Six silicone-insulated wires, a bundle about 6 mm thick, run through an aluminium tube in the middle of a robot joint. The tube turns by up to 160° either way while the wires stay put, so its mouths must not cut them. Each end of the tube is Ø15 outside and bored to Ø13 for a depth of 7 mm; beyond that the hole is Ø12.7. After the guard is in, a magnet ring with a Ø15 bore still has to slide over the tube's end. There is no room for screws, and no access after assembly. The guard should let as much of the bore as possible stay open. With two ends in each of three joints, 300 a year are needed.

Acetal slides on silicone wires without grease and is easily turned from rod, which suits a ring this small.

A plug 6 mm long goes into the bore. At Ø13.08 it is 0.08 mm larger than its seat, so it holds by its own spring when pressed in. It stops 1 mm short of the bore's floor, which lets the lip seat firmly.

The lip is 1.8 mm thick and covers the tube's end face. Its diameter of 14.8 mm stays under the tube's 15 mm, so the magnet ring still passes.

The hole is Ø11, which leaves about 1 mm of wall and nearly twice the bundle's width. Its mouth is rounded to 1.3 mm, so the wires bend over a curve where they leave. The inner end is chamfered by 0.5 mm, so that they don't catch there either.

The part in CadQuery (millimetres):

```python
"""Large edge guard."""

import cadquery as cq

LEAD_IN = 0.5
SHOULDER_HEIGHT = 127.3
ARM_X, ARM_Y, DECK_TOP = -200, 130, 760

DROP = 86  # seam to the port's axis
TUBE_SEAT = 15  # across its turned ends
GUARD_SEAT = TUBE_SEAT / 2 - 1
GUARD = 6
WEB_LOW = -2
FOOT_HEIGHT = SHOULDER_HEIGHT - DROP


def make_edge_guard():
    """A rounded plastic mouth for each end of the cable tube, which turns against the wires."""
    plug, rim, hole = GUARD_SEAT + 0.04, TUBE_SEAT / 2 - 0.1, GUARD_SEAT - 1
    return (
        cq.Workplane("XZ")
        .moveTo(hole, -GUARD + LEAD_IN)
        .lineTo(hole + LEAD_IN, -GUARD)
        .lineTo(plug - 0.3, -GUARD)
        .lineTo(plug, -GUARD + 0.3)
        .lineTo(plug, 0)
        .lineTo(rim, 0)
        .lineTo(rim, 1.8 - 0.5)
        .tangentArcPoint((-0.5, 0.5), relative=True)
        .lineTo(hole + 1.3, 1.8)
        .tangentArcPoint((-1.3, -1.3), relative=True)
        .close()
        .revolve(360, (0, 0), (0, 1))
    )


result = (
    make_edge_guard()
    .rotate((0, 0, 0), (1, 0, 0), 180)
    .translate((ARM_X, ARM_Y, DECK_TOP + FOOT_HEIGHT + WEB_LOW))
)
```
